Two toothed sectors swing side by side on one fixed axle, which is held at one end only. Needed: 5 a year.

Datum: the front face of the plate that holds the axle.

- Plate: 4 mm thick, with a 5 mm hole. An M3 screw and a 7 mm washer behind it pull the axle tight.
- Bearings: four flanged ball bearings, bore 5 mm, inner rings 6.9 mm outside. They must slide on by hand. The first begins at 2.5 mm, and only its inner ring may be touched.
- The sectors with their bearings and a shim take up 22.5 mm. A spring follows, pressed to 3.5 mm by a washer and M3 screw on the axle's free end.
- Load: up to 20 N sideways, 21.5 mm from the plate, when the motor stalls.
- The sectors carry long blades, so the axle must hardly bend.
- Dry, indoors, no grease.

Held at one end, the axle needs a broad shoulder against the plate. A collar 6.8 mm in diameter and 2.5 mm long gives that, and sets the first bearing's place. It is just under the inner ring's 6.9 mm, so it touches nothing that turns.

The journal is 4.98 mm, on which the bearings slide with 0.02 mm of play. Its length of 26 mm is the stack of 22.5 plus the spring's 3.5, so tightening the end washer sets the spring without measuring. The spigot is 3.5 mm long in a 4 mm plate, so the washer clamps the plate and not the spigot's end.

It is turned from 303 stainless and tapped M3 at both ends. At the plate the tapped section has a modulus of 10.5 mm³: 20 x 21.5 / 10.5 = 41 MPa. The axle bends about 0.01 mm at the load.

The part in build123d (millimetres):

```python
"""Lift axle. Spigot, collar and journal; z = 0 is the face that seats on the motor plate."""

import math
from build123d import *

PITCH = {2: 0.4, 2.5: 0.45, 3: 0.5, 4: 0.7}
TAP_DRILL = {2: 1.6, 2.5: 2.05, 3: 2.5, 4: 3.3}
RUN_OUT = 3  # pitches of drilled hole under a blind thread
PILLAR_THREAD = 7.5
F685_FLANGE_T = 1
COLLAR_D, COLLAR_L, SPIGOT_L, SPIGOT_D, AXLE_D = 6.8, 2.5, 3.5, 4.98, 4.98  # the bearings slide on the axle
SPRING_L = 3.5
SEAT_Z = 9.5
BLADE_T = 1.5
SECTOR_OFFSET = SEAT_Z + BLADE_T / 2  # from the blades' plane to either sector's outer face
JOURNAL_LIFT = 2 * (SECTOR_OFFSET + F685_FLANGE_T) + SPRING_L
DOWN = Rot(180, 0, 0)


def turned(profile):
    """A solid of revolution about z through (radius, z) points."""
    with BuildPart(mode=Mode.PRIVATE) as part:
        with BuildSketch(Plane.XZ):
            Polygon(*profile, align=None)
        revolve(axis=Axis.Z)
    return part.part


def drill_point(d):
    return d / 2 / math.tan(math.radians(59))


def blind_hole(d, depth, pilot, pilot_depth):
    """A tapped or reamed hole with its drilled run-out and point."""
    return turned([(0, 0), (d / 2, 0), (d / 2, -depth), (pilot / 2, -depth), (pilot / 2, -pilot_depth), (0, -pilot_depth - drill_point(pilot))])


def blind_thread(m, depth):
    return blind_hole(m, depth, TAP_DRILL[m], depth + RUN_OUT * PITCH[m])


def cut(tool, places):
    with Locations(*places):
        add(tool, mode=Mode.SUBTRACT)


end = COLLAR_L + JOURNAL_LIFT
with BuildPart() as part:
    with BuildSketch(Plane.XZ):
        Polygon((0, -SPIGOT_L), (SPIGOT_D / 2, -SPIGOT_L), (SPIGOT_D / 2, 0), (COLLAR_D / 2, 0), (COLLAR_D / 2, COLLAR_L), (AXLE_D / 2, COLLAR_L), (AXLE_D / 2, end), (0, end), align=None)
    revolve(axis=Axis.Z)
    rings = part.edges().filter_by(GeomType.CIRCLE).sort_by(Axis.Z)
    chamfer([rings[0], rings[-1]], 0.3)
    cut(blind_thread(3, PILLAR_THREAD), [Pos(0, 0, end), Pos(0, 0, -SPIGOT_L) * DOWN])

result = part.part
```
